Closes the sump of a spraying drone's tank from below and carries the outlet fittings. It comes off by hand for cleaning, with wet gloves. 200 a year.

- Neck: external thread 120 mm x 3 mm pitch, standing 20 mm proud of the tank. Its sealing land runs from 109 to 112 mm across. The cap's rim must not reach the tank.
- Seal: a sponge ring, 121 x 102 mm and 4 mm thick, 2.8 mm when squeezed.
- On the axis: an M20 outlet tee, clamped from inside by a strainer 38 mm across.
- A level switch with an M10 stem and a float 24 mm across must hang clear of the strainer, with its 18 mm sealing washer on a flat face.
- Liquid stands 0.4 m above it; a hard landing multiplies that by 3.4.
- Pesticides and fertilisers.

Polypropylene resists the chemicals, and 200 a year are turned from solid.

The end wall is 4.4 mm thick. In a hard landing the liquid presses with 0.013 MPa, which gives 1.24 x 0.013 x 56² / 4.4² = 2.6 MPa. Doubled at the outlet hole, that is still low for PP.

The cap is 23 mm tall. With the ring squeezed, its rim ends 4.2 mm short of the tank. A recess 121 mm across and 7 mm deep seats the ring and gives the thread tool its run-out. Above it 11.6 mm of thread engages, nearly four turns.

A 20.5 mm hole takes the tee. The switch's 10.5 mm hole lies 35 mm off the axis, which leaves 4 mm between float and strainer.

Outside it measures 136 mm, with twelve milled hollows, 2.5 mm deep, for a gloved hand.

CAD program (build123d, mm):

```python
"""Drain cap."""

from build123d import *

CLEAR = {3: 3.4, 4: 4.5, 5: 5.5, 6: 6.6, 8: 8.5, 10: 10.5, 12: 12.5}
NECK_D = 120
CAP_D, CAP_TOP, CAP_RELIEF, CAP_FLUTES, CAP_FLUTE = 136, 4.4, (121, 7), 12, (40, 2.5)
DRAIN_CAP_H = 23
OUTLET_THREAD = (20, 1.5)
LEVEL_Y = 35
BOTTOM = (Align.CENTER, Align.CENTER, Align.MIN)


def spin(profile, axis=Axis.Z, mode=Mode.ADD):
    """Revolves a profile of (radius, place along the axis)."""
    with BuildSketch(Plane.XZ) as section:
        Polygon(*(profile if axis == Axis.Z else [(a, r) for r, a in profile]), align=None)
    revolve(section.sketch, axis, mode=mode)


def rounds(points, d, start, end, plane=Plane.XY, mode=Mode.ADD):
    """Cylinders at points of a plane, from start to end along its normal."""
    with Locations(*[plane.location * Pos(u, v, min(start, end)) for u, v in points]):
        Cylinder(d / 2, abs(end - start), align=BOTTOM, mode=mode)


def holes(points, d, start, end, plane=Plane.XY):
    rounds(points, d, start, end, plane, Mode.SUBTRACT)


def cap_room(height):
    """A cap's bore, from its mouth down to the gasket's seat."""
    relief = CAP_TOP + CAP_RELIEF[1]
    return [(NECK_D / 2, height), (NECK_D / 2, relief), (CAP_RELIEF[0] / 2, relief), (CAP_RELIEF[0] / 2, CAP_TOP), (0, CAP_TOP)]


DRAIN_OPENINGS = [((0, 0), OUTLET_THREAD[0] + 0.5), ((0, LEVEL_Y), CLEAR[10])]
height = DRAIN_CAP_H
openings = DRAIN_OPENINGS

with BuildPart() as cap:
    spin([(0, 0), (CAP_D / 2 - 1, 0), (CAP_D / 2, 1), (CAP_D / 2, height), *cap_room(height)])
    with PolarLocations(CAP_D / 2 + CAP_FLUTE[0] / 2 - CAP_FLUTE[1], CAP_FLUTES):
        Cylinder(CAP_FLUTE[0] / 2, height, align=BOTTOM, mode=Mode.SUBTRACT)
    for point, d in openings:
        holes([point], d, 0, CAP_TOP)

result = cap.part
```
